Coolant mist must not enter a servo motor where its cast connector base stands on the flat top of the frame. This seal goes between them.

- Base: 43.2 mm square, 2 mm corner radius.
- Two feet, 8 mm in diameter and 11.8 mm each side of the middle, stand on the frame and hold the faces 0.8 mm apart. They also carry the earth, so they must touch bare metal.
- One M4 screw passes through each foot. The seal may take no more than about 1 kN from each.
- Openings in both faces reach up to 18 mm from the middle, measured square to the sides, and must lie inside the seal.
- The frame runs hot; oil and coolant are present.
- 10,000 a year.

The screws must close the feet onto metal, so the seal has to be soft to squeeze. A full sheet under the base would hold the feet off. I leave only a frame 2.5 mm wide: 43² − 38² = about 405 mm² of rubber, instead of some 1850 mm².

The outside is 43 mm square, 0.1 mm inside the base on each side. The 38 mm window clears all the openings.

Fluoro rubber stands the heat and the oil. A 1 mm sheet in the 0.8 mm gap is squeezed by a fifth.

So narrow a frame could shift while the base is lowered. A tongue 3 mm wide therefore reaches from each of two sides to 0.2 mm from a foot, which places the gasket in that direction. The shape is flat, so a steel-rule die cuts it from sheet.

The model, in build123d:

```python
"""Base gasket."""

import math
from build123d import *

BASE = 43.2
BASE_R = 2
BASE_SCREW_Y = 11.8
FOOT_D = 8  # the feet set the gasket's squeeze
GASKET_T = 1
GASKET_PLAY = 0.2
GASKET_W, GASKET_TONGUE_W, GASKET_TONGUE_R = 2.5, 3, 1  # the base's gasket


def outline(corners, plane=Plane.XY):
    """A face through corners (x, y) or (x, y, radius)."""
    with BuildSketch(plane) as sketch:
        with BuildLine():
            Polyline(*[corner[:2] for corner in corners], close=True)
        make_face()
        for radius in {corner[2] for corner in corners if len(corner) == 3}:
            places = [corner[:2] for corner in corners if corner[2:] == (radius,)]
            fillet([v for v in sketch.vertices() if any(math.dist((v.X, v.Y), place) < 1e-4 for place in places)], radius)
    return sketch.sketch


def gasket_window():
    """It leaves a frame so narrow that two screws draw the base's feet down on the metal, with a tongue to each foot."""
    half, tip = (BASE - GASKET_PLAY) / 2 - GASKET_W, BASE_SCREW_Y + FOOT_D / 2 + GASKET_PLAY
    quarter = [(half, half, BASE_R), (GASKET_TONGUE_W / 2, half, GASKET_TONGUE_R), (GASKET_TONGUE_W / 2, tip, GASKET_TONGUE_R)]
    upper = quarter + [(-x, y, r) for x, y, r in reversed(quarter)]
    return upper + [(-x, -y, r) for x, y, r in upper]


window = outline(gasket_window())
with BuildPart() as gasket:
    with BuildSketch():
        RectangleRounded(BASE - GASKET_PLAY, BASE - GASKET_PLAY, BASE_R)
        add(window, mode=Mode.SUBTRACT)
    extrude(amount=GASKET_T)

result = gasket.part
```
